- Servo output: carries 1.27 N m at stall from the last pinion to the horn. Keep it under 4 g. 50,000 a year.
- Datum: top of the lower bush, z up.
- Bushes: Ø4 bore, z -3 to 0; Ø6 bore, z 11.05 to 13.05. O-ring 6 x 0.8 from 13.05 to 14.1; water above it.
- Sensor: hollow D shaft, Ø4, 3.5 over its flat, z -7.35 to -4.25.
- Pinion: hardened, 8.6 mm away, 10 teeth, module 0.4, 25 degrees, shift +0.25, z 4.3 to 8.65. A Ø12.03 wheel turns above it to 10.26.
- Free radius round the axis: 7.1 at the pinion's height. Below it, on the same axis as the pinion, a Ø11.58 wheel turns at z 0.33 to 1.23 and comes to 2.81 from the output's axis; its own Ø3.93 pinion, bevelled 0.5 at the top, ends at z 4.23.
- Stops at 100 degrees each way catch a 2 x 6 spring pin at radius 4.5, above z 8.5.
- Horn: above z 14.95; 25-tooth spline, 5.9 over, 5.35 root; M3 x 6 screw.

Shaft, wheel and spline are one piece, turned from 7075-T6 bar. At about 850 mm³ it weighs 2.4 g; in steel it would weigh 6.6 g. It is clear anodised against water.

The 33-tooth wheel has a 3.75 mm face. 192 N makes about 425 MPa in the tooth root, against a yield of 503. The flanks go past first yield and bed in to the hard pinion, so repeated stalls add play.

The neighbouring wheel reaches to 2.6 mm from this axis, so the shaft is waisted to 4.6 mm there. Torsion at stall is about 66 MPa in the waist, which is solid below the thread's drill hole.

The journals are 3.98 and 5.98 mm, and the upper one is also the O-ring's land. A relief above it lets the spline broach run out before the seal. The lower end has a 0.5 mm flat for the sensor. A blind M3 thread, 6.5 mm deep, takes the horn screw.

CAD program (CadQuery, mm):

```python
"""Output gear."""

import math
import cadquery as cq

HEIGHT = 30.8
BASE_Z = 0.3  # the servo stands on its four screw heads
UPPER_Z = BASE_Z + 19.0  # joint of middle case and top case
SHOULDER_Z = BASE_Z + HEIGHT
PAD_Z = SHOULDER_Z + 0.7
BOSS_Z = PAD_Z + 1.6
CROWN_Z = BOSS_Z + 0.5
LEAD_IN = 0.3
MODULE, WHEEL_TEETH, PRESSURE_ANGLE, SHIFT, BACKLASH = 0.4, 33, 25, 0.25, 0.04
PINION_BACKLASH = 0.005  # off each pinion's teeth, whose tips are narrow; the rest of a mesh's backlash comes off its wheel
RUNNING_PLAY = 0.02
PIN_BUSH_L = 1.6
WHEEL_3_T = 1.6
OUTPUT_T = 3.75
STUB_PROUD = 0.1
PINION_1_L = 4.0
PINION_3_L = 6.05
END_PLAY = 0.08
PASS_GAP = 0.5  # between gears that pass over each other; half of it is left when all end play is taken up
DECK_UNDER_Z = UPPER_Z - 1.8
THRUST_H = 0.15
DECK_Z = DECK_UNDER_Z + PIN_BUSH_L - THRUST_H
GEAR_1_Z = DECK_Z + THRUST_H + END_PLAY
GEAR_3_Z = GEAR_1_Z + PINION_1_L + END_PLAY
LOWER_BUSH_BORE = 4.0
LOWER_BUSH_L = 3.0
LOWER_BUSH_Z = DECK_Z - LOWER_BUSH_L
FOOT_T = 0.8
POT_Z = LOWER_BUSH_Z - FOOT_T
ROOF_Z = SHOULDER_Z - 1.1
BUSH_Z = ROOF_Z
BUSH_BORE = 6.0
SPLINE_TEETH, SPLINE_D, SPLINE_L, SPLINE_CHAMFER = 25, 5.9, 3.7, 0.45  # 25T hobby servo spline, with straight V flanks
SPLINE_ROOT_D, SPLINE_LAND = 5.35, 0.1  # a land on each crest and in each root
RELIEF_D, RELIEF_L = 5.3, 0.1  # the broach runs out here, above the seal
SPLINE_Z = CROWN_Z + 3.6
HORN_THREAD, HORN_PITCH, HORN_DEPTH, HORN_DRILL_DEPTH, HORN_SINK_D = 3.0, 0.5, 6.5, 8.0, 3.7  # takes the M3 x 6 horn screw
OUTPUT_Z = POT_Z - 2.6  # lower end of the shaft, the piece's origin
OUTPUT_H = SPLINE_Z - OUTPUT_Z
JOURNAL_D, LOWER_JOURNAL_D = BUSH_BORE - RUNNING_PLAY, LOWER_BUSH_BORE - RUNNING_PLAY  # the upper one is the seal's land too
HUB_D, HUB_FOOT = 4.8, DECK_Z + END_PLAY - OUTPUT_Z  # the hub stands on the lower bush
WHEEL_TOP = GEAR_3_Z + PINION_3_L - STUB_PROUD - WHEEL_3_T - PASS_GAP - OUTPUT_Z
HUB_H = WHEEL_TOP - OUTPUT_T
WAIST_D, WAIST_L, WAIST_R = 4.6, 2.5, 0.5  # the third wheel runs in it
COLLAR_D, COLLAR_H = 6.8, BUSH_Z - END_PLAY - OUTPUT_Z
FLAT_DEPTH, FLAT_L = 0.5, 2.8  # D end for a 4 mm hollow-shaft potentiometer, 3.5 over the flat
STOP_PIN_D = 2.0
STOP_PIN_R, STOP_PIN_SINK = 4.5, 0.2  # pressed in from below until the ram meets the wheel


def teeth_plan(z=0.0):
    """Involute teeth of the wheel at height z, the first one on +x."""
    shift, backlash = -SHIFT, BACKLASH - PINION_BACKLASH
    pressure, pitch_r = math.radians(PRESSURE_ANGLE), MODULE * WHEEL_TEETH / 2
    base_r, root_r = pitch_r * math.cos(pressure), pitch_r + MODULE * (shift - 1.25)
    tip_r = pitch_r + MODULE * (1 + shift)
    thickness = MODULE * (math.pi / 2 + 2 * shift * math.tan(pressure)) - backlash

    def involute(a):
        return math.tan(a) - a

    def half(r):
        return thickness / (2 * pitch_r) + involute(pressure) - involute(math.acos(min(base_r / r, 1)))

    def point(r, a):
        return (r * math.cos(a), r * math.sin(a))

    radii, step = [root_r + (tip_r - root_r) * k / 5 for k in range(6)], 2 * math.pi / WHEEL_TEETH
    plan = cq.Workplane("XY", origin=(0, 0, z)).moveTo(*point(root_r, -half(root_r)))
    for middle in (k * step for k in range(WHEEL_TEETH)):
        rising = [point(r, middle - half(r)) for r in radii]
        falling = [point(r, middle + half(r)) for r in reversed(radii)]
        plan = (
            plan.spline(rising[1:], includeCurrent=True)
            .threePointArc(point(tip_r, middle), falling[0])
            .spline(falling[1:], includeCurrent=True)
            .threePointArc(point(root_r, middle + step / 2), point(root_r, middle + step - half(root_r)))
        )
    return plan.close()


def bush_seat(diameter, length, lead_in):
    """Room for a bush or a pin that enters at z = 0 and goes up, with its lead-in."""
    r = diameter / 2
    return cq.Workplane("XZ").polyline([(0, 0), (r + lead_in, 0), (r, lead_in), (r, length), (0, length)]).close().revolve()


def output_lower_profile():
    """(radius, z) along the output gear's shaft, from its lower end to the wheel."""
    journal_r = LOWER_JOURNAL_D / 2
    return [(journal_r - LEAD_IN, 0), (journal_r, LEAD_IN), (journal_r, HUB_FOOT), (HUB_D / 2, HUB_FOOT), (HUB_D / 2, HUB_H)]


def output_upper_profile():
    """The same from the collar on: journal and seal land, the relief, and the spline's blank."""
    spline_z = OUTPUT_H - SPLINE_L
    relief_top = spline_z - (SPLINE_D - RELIEF_D) / 2
    land_top = relief_top - RELIEF_L - (JOURNAL_D - RELIEF_D) / 2
    return [(COLLAR_D / 2, COLLAR_H), (JOURNAL_D / 2, COLLAR_H), (JOURNAL_D / 2, land_top), (RELIEF_D / 2, relief_top - RELIEF_L), (RELIEF_D / 2, relief_top),
            (SPLINE_D / 2, spline_z), (SPLINE_D / 2, OUTPUT_H - SPLINE_CHAMFER), (SPLINE_D / 2 - SPLINE_CHAMFER, OUTPUT_H)]


def spline_groove():
    """Corners of the V groove on +x, drawn on past the crests."""
    half = math.pi / SPLINE_TEETH - SPLINE_LAND / SPLINE_D
    root = cq.Vector(SPLINE_ROOT_D / 2, SPLINE_LAND / 2)
    crest = cq.Vector(math.cos(half), math.sin(half)) * (SPLINE_D / 2)
    past = crest + (crest - root) * 0.1
    return [(past.x, -past.y), (root.x, -root.y), (root.x, root.y), (past.x, past.y)]


def make_output_gear():
    tap_drill, waist_top = HORN_THREAD - HORN_PITCH, WHEEL_TOP + WAIST_L
    waist_r = WAIST_D / 2
    shaft = (
        cq.Workplane("XZ")
        .polyline([(0, 0), *output_lower_profile(), (COLLAR_D / 2, HUB_H), (COLLAR_D / 2, WHEEL_TOP), (waist_r + WAIST_R, WHEEL_TOP)])
        .tangentArcPoint((waist_r, WHEEL_TOP + WAIST_R), relative=False)
        .lineTo(waist_r, waist_top - WAIST_R)
        .tangentArcPoint((waist_r + WAIST_R, waist_top), relative=False)
        .polyline([(COLLAR_D / 2, waist_top), *output_upper_profile(), (0, OUTPUT_H)], includeCurrent=True)
        .close()
        .revolve()
    )
    gear = shaft.union(teeth_plan(z=HUB_H).extrude(OUTPUT_T))
    # Spline
    groove = (
        cq.Workplane("XY", origin=(0, 0, OUTPUT_H))
        .polyline(spline_groove())
        .close()
        .extrude(-SPLINE_L - (SPLINE_D - RELIEF_D + RELIEF_L) / 2)
        .solids()
        .val()
    )
    grooves = cq.Workplane("XY").polarArray(0, 0, 360, SPLINE_TEETH).eachpoint(lambda loc: groove.moved(loc))
    gear = gear.cut(grooves)
    # Blind thread for the horn screw
    gear = gear.faces(">Z").workplane(origin=(0, 0, OUTPUT_H)).cskHole(HORN_THREAD, HORN_SINK_D, 90, HORN_DEPTH)
    gear = gear.faces(">Z").workplane(origin=(0, 0, OUTPUT_H)).hole(tap_drill, HORN_DRILL_DEPTH)
    # Flat that turns the potentiometer, and the stop pin's hole
    flat = cq.Workplane("XY", origin=(LOWER_BUSH_BORE / 2, 0, 0)).box(2 * FLAT_DEPTH, LOWER_BUSH_BORE, FLAT_L, centered=(True, True, False))
    stop_pin_hole = bush_seat(STOP_PIN_D, OUTPUT_T, STOP_PIN_SINK).translate((STOP_PIN_R, 0, HUB_H))
    return gear.cut(flat).cut(stop_pin_hole)


result = make_output_gear()
```
